A wiring terminal needs a support above the motor of a toy rover, and the same piece must brace the neck. Datum: the deck's top on the centre line over the front axle; x sideways, y rearward, z up.

- Neck posts: inner faces at x ±8.5, from y -25 to -9, 3 mm thick. Each has a slot 7.9 mm along y and 2.96 mm high, centred at y -17, z 13.5.
- Wing: a crosswise 3 mm sheet centred at y 32, with a notch 16.9 mm wide, open at the top, from z 12 to 15.
- Motor: diameter 24.4 mm, 12.3 mm long along x, centred at x 0, y 9.61, z 4.23. The sheet must not touch it when the support bends. A foam tape under the support, 12 mm along x, from y -5.3 to -0.3 and 2 mm thick before it is squeezed, holds the motor down on its seat.
- Terminal: 20 mm along x, 16.5 mm along y, taped on top at y 30.5.

A thumb presses the terminal with 100 N at y 25.5. The piece and its posts are joined first and pressed down together by hand. We need 50,000 a year.

The motor's crown reaches z 16.4, higher than the slots and the notch that fix this piece. The shelf therefore goes around it: a laser-cut 3 mm plywood sheet with a window of 12.9 x 19.9 mm.

The window costs strength. Between post and wing the span is 49 mm, and the thumb is 6.5 mm from the wing's middle, so the posts take 13 N. At the window's rear edge that gives 485 N·mm on two strips of 5.05 mm, or 32 MPa. It is the piece's weak spot and should be load-tested. The face grain must run along y, and the cutting drawing must say so. With the grain across, the core of a three-ply sheet carries the strips alone, at about nine times the stress if the plies are equal, and they would break. The window's edges stand 0.7 mm above the can, against an estimated bend of about 0.5 mm.

In front, the sheet is 17 mm wide to fit between the posts, with an 8 mm tab into each. Behind them it widens to 23 mm. At the wing, two side notches leave a 17 mm neck that pinches in the 16.9 mm notch and locks the shelf fore and aft. A 6 mm tail behind the wing supports the terminal's rear.

CAD program (CadQuery, mm):

```python
"""Shelf. The origin lies over the front axle, on the shelf's underside, 12 mm above the deck's top.

AXLE_Z, BASE_TOP, MOTOR_Z, SHELF_TOP and SHELF_UNDER count from the ground.
"""

import math
import cadquery as cq

PLY = 3  # the slots follow the thickness that the batch measures
TAB = 8
SLOT_W = PLY - 0.04  # pinches the wing's faces
CLEAR = 0.3  # between edges that must not bear
LEAD_IN = 0.4  # chamfer on tabs
WHEEL_R = 18.5
AXLE_Z = WHEEL_R
BASE_TOP = 27.5
MODULE = 0.5
PINION_TEETH, GEAR_TEETH = 10, 55
MESH_PLAY = 0.1  # added to the centre distance
MESH_ANGLE = 54  # from the axle up and back to the motor
CENTRES = MODULE * (PINION_TEETH + GEAR_TEETH) / 2 + MESH_PLAY
MOTOR_D = 24.4
MOTOR_L = 12.3
SHELF_GIVE = 0.7  # the shelf can bend down so far under a thumb before it meets the can
MOTOR_Y = CENTRES * math.cos(math.radians(MESH_ANGLE))
MOTOR_Z = AXLE_Z + CENTRES * math.sin(math.radians(MESH_ANGLE))
POST_X, POST_Y, POST_DEPTH = 10, -17, 16
POST_GAP = 2 * POST_X - PLY
SHELF_H = 15
SHELF_TOP = BASE_TOP + SHELF_H
SHELF_UNDER = SHELF_TOP - PLY
SHELF_W = POST_GAP + 2 * PLY
SHELF_TAIL = 6  # behind the wing
WING_Y = 32
UPWARD = (True, False, False)


def tab(length):
    """Corners of a tab that points along +y from the origin, one sheet high."""
    half = length / 2
    return [(-half, 0), (half, 0), (half, PLY - LEAD_IN), (half - LEAD_IN, PLY), (LEAD_IN - half, PLY), (-half, PLY - LEAD_IN)]


def can_chord(z):
    """Length of the RF-300 can's section at height z."""
    return 2 * math.sqrt((MOTOR_D / 2) ** 2 - (z - MOTOR_Z) ** 2)


SHELF_WINDOW_L = can_chord(SHELF_UNDER - SHELF_GIVE)

front, behind_posts = POST_Y - POST_DEPTH / 2, POST_Y + POST_DEPTH / 2 + CLEAR
rear = WING_Y + PLY / 2 + SHELF_TAIL

between_posts = cq.Workplane("XY", origin=(0, front, 0)).box(POST_GAP, behind_posts - front, PLY, centered=UPWARD)
deck = cq.Workplane("XY", origin=(0, behind_posts, 0)).box(SHELF_W, rear - behind_posts, PLY, centered=UPWARD)
post_tab = (
    cq.Workplane("XY", origin=(POST_GAP / 2, POST_Y, 0))
    .transformed(rotate=(0, 0, -90))
    .polyline(tab(TAB))
    .close()
    .extrude(PLY)
)
# the neck that drops into the wing's notch
notches = (
    cq.Workplane("XY", origin=(0, WING_Y, 0))
    .rarray(SHELF_W - PLY, 1, 2, 1)
    .rect(PLY, SLOT_W)
    .extrude(PLY)
)
window = (
    cq.Workplane("XY", origin=(0, MOTOR_Y, 0))
    .rect(MOTOR_L + 2 * CLEAR, SHELF_WINDOW_L)
    .extrude(PLY)
)

shelf = (
    between_posts.union(deck)
    .union(post_tab)
    .union(post_tab.mirror("YZ"))
    .cut(notches)
    .cut(window)
)

result = shelf
```
